One adult carries a 2.5 kg card theatre by this grip, which also serves as the rest for a cover that swings over the top of the case.

Positions are from the middle of the rail on which it stands; x runs along the rail:

- The rail is 30 mm deep. Two 4 mm screws rise from it at x = ±64 mm and stand 20 mm proud.
- Pull: 100 N upward at mid-length.
- The cover's hinge axis is 24.8 mm in front and 1.6 mm up. Its leaning face passes 9.8 mm from that axis. It must come to rest 5° to 20° past upright.
- A plate on the leaning cover comes down to 36 mm above the rail; stay below it.
- Bare hands, daily use, 300 a year.

Height is scarce here: the plate above allows 36 mm, and I use 35. With a grip 17 mm high, 18 mm is left beneath it, enough for fingertips but not for a whole hand. The cover comes to rest on the grip about 14° past upright.

I rout the bow from a beech board with the grain along the grip. A section 16 mm thick is rounded over from both faces with a cutter of 8 mm radius. Steam bending is out, as the inside of each bend has a radius of only 9.5 mm.

At 100 N the grip bends as a beam 128 mm long: 100 × 128/4 = 3,200 N mm on 465 mm³, or 7 MPa, which is low for beech. The legs are the weak place, because their grain runs across the pull. The screws therefore reach right up through them, in 2.8 mm pilots 18 mm deep.

The model, in FreeCAD:

```python
"""Handle."""

import math

import FreeCAD as App
import Part
from FreeCAD import Vector

HANDLE_CENTRES, HANDLE_H, HANDLE_BEND = 128, 35, 18
GRIP_W = 17
GRIP_T = 16  # front to back
HANDLE_PILOT_DEPTH = 18
SCREW_PILOT = 2.8
HANDLE_X = [-HANDLE_CENTRES / 2, HANDLE_CENTRES / 2]

left, right = HANDLE_X
top = HANDLE_H - GRIP_W / 2
shoulder = top - HANDLE_BEND
mid = HANDLE_BEND * (1 - math.sqrt(0.5))  # inset of the middle of each bend
bow = Part.Wire([
    Part.LineSegment(Vector(left, 0, 0), Vector(left, shoulder, 0)).toShape(),
    Part.Arc(
        Vector(left, shoulder, 0),
        Vector(left + mid, top - mid, 0),
        Vector(left + HANDLE_BEND, top, 0),
    ).toShape(),
    Part.LineSegment(
        Vector(left + HANDLE_BEND, top, 0), Vector(right - HANDLE_BEND, top, 0)
    ).toShape(),
    Part.Arc(
        Vector(right - HANDLE_BEND, top, 0),
        Vector(right - mid, top - mid, 0),
        Vector(right, shoulder, 0),
    ).toShape(),
    Part.LineSegment(Vector(right, shoulder, 0), Vector(right, 0, 0)).toShape(),
])

r = GRIP_T / 2
flat = (GRIP_W - GRIP_T) / 2
a = Vector(left - flat, 0, -r)
b = Vector(left + flat, 0, -r)
c = Vector(left + flat, 0, r)
d = Vector(left - flat, 0, r)
grip = Part.Wire([
    Part.LineSegment(a, b).toShape(),
    Part.Arc(b, Vector(left + GRIP_W / 2, 0, 0), c).toShape(),
    Part.LineSegment(c, d).toShape(),
    Part.Arc(d, Vector(left - GRIP_W / 2, 0, 0), a).toShape(),
])

handle = bow.makePipeShell([grip], True, False)
for x in HANDLE_X:
    handle = handle.cut(
        Part.makeCylinder(
            SCREW_PILOT / 2, HANDLE_PILOT_DEPTH, Vector(x, 0, 0), Vector(0, 1, 0)
        )
    )

result = handle.removeSplitter()
Part.show(result)
```
